Two AA cells lie side by side in the underside of a small toy robot, and a child must be able to shut them in and get them out without tools. The cover sits in a recess 31.8 mm wide, 56.5 mm long and 1.8 mm deep. Measured from the recess's front edge and the cover's inner face: two windows, 3.4 mm wide and 2.2 mm high, open through the front edge at 13.9 mm to each side of the middle. At the rear a slot 16.6 mm wide runs on to 62.4 mm, where the body's floor, 1.6 mm thick, offers an edge to catch; the body's rear wall stands 1.3 mm behind it. The cells are up to 14.5 mm across, with axes 9.4 mm above the inner face. The table is 5.5 mm below the body. We need 20,000 a year.

Opening without tools, and no loose hardware, points to one ABS moulding that hooks in at the front and snaps at the rear.

The plate is 31.4 × 56.1 × 1.6 mm, which leaves 0.2 mm all round. Two tabs, 3 mm wide and 1.5 mm thick, enter the windows first, and the cover swings shut about them. Two cross ribs, 2.05 mm high, stop just short of the largest cell, whose underside is 2.15 mm up.

The latch is a hairpin 10 mm high with 1.3 mm legs. A straight finger in the same height would be stiffer; the fold doubles the bending length. Its barb overlaps the edge by 0.8 mm. The legs meet after 1.4 mm, so a hard thumb cannot bend them much further. The barb sits 0.3 mm above its ledge, so it drops in before the plate reaches its stop. A thumb tab stands 1.2 mm below the plate. The latch narrows toward its loop by 3 degrees a side, where the mould halves shut.

The model, in CadQuery:

```python
"""Battery cover. Its inner face is z = 0, with z up into the body; y runs to the rear, from 25.5 mm behind the recess's front edge."""

from math import radians, tan
import cadquery as cq

LENGTH = 80
BOTTOM = -14.5
WALL = 1.6
FLOOR = BOTTOM + WALL
DRAFT, SHUT_OFF = 1, 3  # SHUT_OFF: the lean of the faces on which a mould's halves shut
CELL_D = 14.3
CELL_Z = -3.5
BAY_HALF = 14.9
BAY_FRONT = -24.5
BAY_REAR = 30
BAY_Y = (BAY_FRONT + BAY_REAR) / 2
LEDGE, COVER_PLAY = 1, 0.2
TAB_X = 13.9
TAB_WIDTH = 3
TAB_THICK = 1.5
TAB_REACH = 3
LATCH_WIDTH, LATCH_THICK, LATCH_HEIGHT, LATCH_LOOP, LATCH_ROOT, LATCH_EDGE, LATCH_BARB = 16, 1.3, 10, 1.8, 32.7, 36.9, 0.8
CATCH_PLAY = 0.3
THUMB_TAB = 1.2


def rib(x0, x1, y0, y1, root, tip, draft):
    """A drafted block or pocket, full size at the height root."""
    return (
        cq.Workplane("XY", origin=((x0 + x1) / 2, (y0 + y1) / 2, root))
        .rect(abs(x1 - x0), abs(y1 - y0))
        .extrude(tip - root, taper=draft)
    )


def latch_outline(inset):
    """The latch's hairpin seen from the side (y, z): its outside, or with inset its inside."""
    radius, front, rear = LATCH_LOOP - inset, LATCH_ROOT + inset, LATCH_EDGE - COVER_PLAY - inset
    centre = (LATCH_ROOT + LATCH_LOOP + 0.1, LATCH_HEIGHT - LATCH_LOOP)
    return (
        cq.Workplane("YZ")
        .moveTo(centre[0] - radius, centre[1])
        .lineTo(front, 0)
        .lineTo(rear, 0)
        .lineTo(centre[0] + radius, centre[1])
        .threePointArc((centre[0], centre[1] + radius), (centre[0] - radius, centre[1]))
        .close()
    )


def latch_sides():
    """The latch seen from the rear: it narrows toward its loop."""
    top = LATCH_WIDTH / 2 - LATCH_HEIGHT * tan(radians(SHUT_OFF))
    return (
        cq.Workplane("XZ")
        .polyline([(-LATCH_WIDTH / 2, 0), (LATCH_WIDTH / 2, 0), (top, LATCH_HEIGHT), (-top, LATCH_HEIGHT)])
        .close()
        .extrude(-LENGTH)
    )


half, front, rear = BAY_HALF + LEDGE - COVER_PLAY, BAY_FRONT - LEDGE + COVER_PLAY, BAY_REAR + LEDGE - COVER_PLAY
catch = LATCH_EDGE - COVER_PLAY

# the barb stands clear of its ledge, so that it drops in before the cover meets its stop
barb = (
    cq.Workplane("YZ", origin=(0, 0, CATCH_PLAY))
    .polyline([(catch - 0.6, 0), (LATCH_EDGE + LATCH_BARB, 0), (LATCH_EDGE + LATCH_BARB, 0.5), (catch - 0.6, 5)])
    .close()
    .extrude(LATCH_WIDTH / 2, both=True)
)
# a hairpin that lets go at 0.8 mm and 4 N; its legs meet at 1.4, before they are overstrained
latch = (
    latch_outline(0)
    .extrude(LATCH_WIDTH / 2, both=True)
    .cut(latch_outline(LATCH_THICK).extrude(LATCH_WIDTH / 2, both=True))
    .union(barb)
    .intersect(latch_sides())
)

cover = rib(-half, half, front, rear, 0, -WALL, DRAFT)
for y in (BAY_Y - 15, BAY_Y + 15):  # ribs that keep the cells up
    cover = cover.union(
        rib(-BAY_HALF + 2, BAY_HALF - 2, y - 0.5, y + 0.5, 0, CELL_Z - CELL_D / 2 - FLOOR - COVER_PLAY, DRAFT)
    )
for x in (TAB_X, -TAB_X):
    cover = cover.union(rib(x - TAB_WIDTH / 2, x + TAB_WIDTH / 2, front - TAB_REACH, front + 2, 0, TAB_THICK, 5))
# the latch with its root and thumb tab
cover = (
    cover.union(rib(-LATCH_WIDTH / 2, LATCH_WIDTH / 2, rear - 1, LATCH_ROOT + LATCH_THICK, 0, -WALL, 0))
    .union(latch)
    .union(rib(-LATCH_WIDTH / 2, LATCH_WIDTH / 2, catch - LATCH_THICK, catch, 0, -WALL - THUMB_TAB, 0))
)

result = cover
```
